The left forearm hangs on the elbow's output hub by an open seat in its ear. We need the piece that closes this seat. Measure from the elbow's fixed face, outward along the axis; mm.

The hub has a 33 neck from 0 to 3.5 and a 38 head, 34 across its flats, from 3.5 to 7. The flats face forward and backward, and their corners are rounded at 7.2 radius. The ear holds one half of it and bears on its end face. The ear's mouth is 53.8 wide and 8 deep, and opens backward and 30° upward; its flat stops at the hub's centre line. On its floor stands a pad 1 high, 36.4 round and 32 across its flats, which meets the hub's end face. The ear is rounded at about 32 radius, and your piece should carry that surface on.

Holding 3 kg takes 14 N m at the elbow, and the motor can give 35. It must come off for service. Required: 300 a year.

A half ring closes the seat. It is cast in A356 so that its outside follows the ear, and its inside is machined. It is 7.3 mm thick and 53 wide, which leaves 0.5 mm to the elbow's fixed face and 0.4 at each side of the mouth.

A lip of about 3 mm grips the neck, under the hub's head, so the forearm cannot slide off. Above it a groove fits one of the head's flats with 0.02 mm of play. The groove's corners have 7 mm radius, to clear the head's of 7.2; corners of 10.2 would foul them by about 0.06 mm, and the ring would rest there and not on the neck. The ear's groove has corners of 10.2 and fouls the head in the same way, so the forearm's designer is asked to bring them to 7 mm radius at most.

Two M3 screws at ±22.3 mm pull it toward the ear. It stops 0.4 mm short of the flat, so the screws load the hub. At about 2.2 kN each they hold 0.15 × 4.4 kN × 2 × 16.5 mm = 22 N m by friction, more than the load's 14; the flats take the rest of a peak. The screw heads are sunk below the surface and reached from behind.

The model, in CadQuery:

```python
"""Left forearm clamp. x runs outward along the elbow's axis, with the elbow's fixed face at x = 25; y points backward and z up."""

import math
import cadquery as cq

SLIP = 0.04
GAP = 0.5
CLAMP_GAP = 0.4
CLEARANCE = 3.4
HEAD = 5.5


def section(z, x0, x1, y0, y1, n):
    """A closed curve at height z. n: 2 is an ellipse, 6 nearly square."""
    x, y, a, b = (x0 + x1) / 2, (y0 + y1) / 2, (x1 - x0) / 2, (y1 - y0) / 2
    rays = [(math.sin(k * math.pi / 12), math.cos(k * math.pi / 12)) for k in range(13)]
    rim = []
    for u, v in rays:
        size = (abs(u) ** n + abs(v) ** n) ** (1 / n)
        rim.append((u / size, v / size))
    return cq.Wire.assembleEdges([
        cq.Edge.makeSpline(
            [cq.Vector(x + s * a * u, y + s * b * v if s > 0 else y + s * b * v, z) for u, v in rim],
            tangents=[cq.Vector(way * s * a * math.pi / 12, 0, 0) for way in (1, -1)],
            parameters=[float(k) for k in range(13)],
            scale=False,
        )
        for s in (1, -1)
    ])


def even(rows, count=14):
    """Rows at even steps, on curves that pass through the given ones and never overshoot them."""
    steps = [math.hypot(b[0] - a[0], max(abs(v - u) for u, v in zip(a[1:5], b[1:5]))) for a, b in zip(rows, rows[1:])]
    rates = [[(v - u) / h for u, v in zip(a, b)] for a, b, h in zip(rows, rows[1:], steps)]
    slopes = [rates[0], *([2 * p * q / (p + q) if p * q > 0 else 0 for p, q in zip(a, b)] for a, b in zip(rates, rates[1:])), rates[-1]]
    out = []
    for i in range(count):
        s, k = i * sum(steps) / (count - 1), 0
        while k < len(steps) - 1 and s > steps[k]:
            s, k = s - steps[k], k + 1
        t, h = s / steps[k], steps[k]
        out.append([(1 + 2 * t) * (1 - t) ** 2 * a + t * (1 - t) ** 2 * h * p + t * t * (3 - 2 * t) * b + t * t * (t - 1) * h * q
                    for a, b, p, q in zip(rows[k], rows[k + 1], slopes[k], slopes[k + 1])])
    return out


def skin(rows):
    """A smooth solid through rows (z, x0, x1, y0, y1, n). The first section is swung about y into a round end."""
    sections = [section(*row) for row in even(rows)]
    side = min(sections[0].Edges(), key=lambda e: e.Center().x)
    profile = cq.Wire.assembleEdges([side, cq.Edge.makeLine(side.endPoint(), side.startPoint())])
    end = cq.Workplane("XY").add(profile).toPending().revolve(180, (0, 0, 0), (0, 1, 0))
    return end.union(cq.Workplane(obj=cq.Solid.makeLoft(sections)))


HUB_HEAD, HUB_NECK, HUB_FLATS, HUB_HEIGHT = 38, 33, 34, 7
GROOVE_CORNER = 7  # under the 7.2 of the hub's head, so that the ring rests on the neck

ELBOW_FACE = 25
FOREARM_ROWS = ((0, -33, 33, -39, 39, 5.5), (-8, -34, 32.5, -39, 39, 5.2), (-26, -40.5, 27.5, -35.5, 39, 3.6), (-46, -44, 22.2, -31.5, 38, 2.2),
                (-66, -43, 22.1, -31, 35.5, 2))
EAR_CLAMP_RISE, EAR_CLAMP_WIDTH, EAR_CLAMP_TOP = 30, 53, 7.8
RISE = math.radians(EAR_CLAMP_RISE)
EAR_MOUTH = cq.Plane(origin=(ELBOW_FACE, 0, 0), xDir=(0, math.cos(RISE), math.sin(RISE)), normal=(1, 0, 0))

# The forearm's skin, kept within the clamp's block
block = (
    cq.Workplane(EAR_MOUTH)
    .workplane(offset=GAP)
    .center((CLAMP_GAP + 50) / 2, 0)
    .rect(50 - CLAMP_GAP, EAR_CLAMP_WIDTH)
    .extrude(EAR_CLAMP_TOP - GAP)
)
clamp = skin(FOREARM_ROWS).rotate((0, 0, 0), (0, 0, 1), -90).intersect(block)

# A lip that grips the hub's neck, and a milled groove that fits the faces and flats of its head
neck = cq.Workplane("YZ", origin=(ELBOW_FACE, 0, 0)).circle(HUB_NECK / 2).extrude(HUB_HEIGHT - 1)
groove_start = HUB_HEIGHT / 2 - SLIP / 2
groove_plane = cq.Workplane("YZ", origin=(ELBOW_FACE + groove_start, 0, 0))
groove = (
    groove_plane.circle(HUB_HEAD / 2 + SLIP / 2 + 0.2)
    .extrude(10 - groove_start)
    .intersect(
        cq.Workplane("YZ", origin=(ELBOW_FACE + groove_start, 0, 0))
        .rect(HUB_FLATS + SLIP, 2 * HUB_HEAD)
        .extrude(10 - groove_start)
    )
    .edges("|X")
    .edges(">Y or <Y")
    .fillet(GROOVE_CORNER)
)
clamp = clamp.cut(neck).cut(groove)

# Cap screws M3x16, with 9 under the head
screw_plane = cq.Plane(
    origin=EAR_MOUTH.toWorldCoords((9 + 20, 0, 4.1)),
    xDir=EAR_MOUTH.yDir,
    normal=EAR_MOUTH.xDir,
)
result = (
    clamp.copyWorkplane(cq.Workplane(screw_plane))
    .pushPoints([(-22.3, 0), (22.3, 0)])
    .cboreHole(CLEARANCE, HEAD + 0.5, 20, depth=20 + 9)
)
```
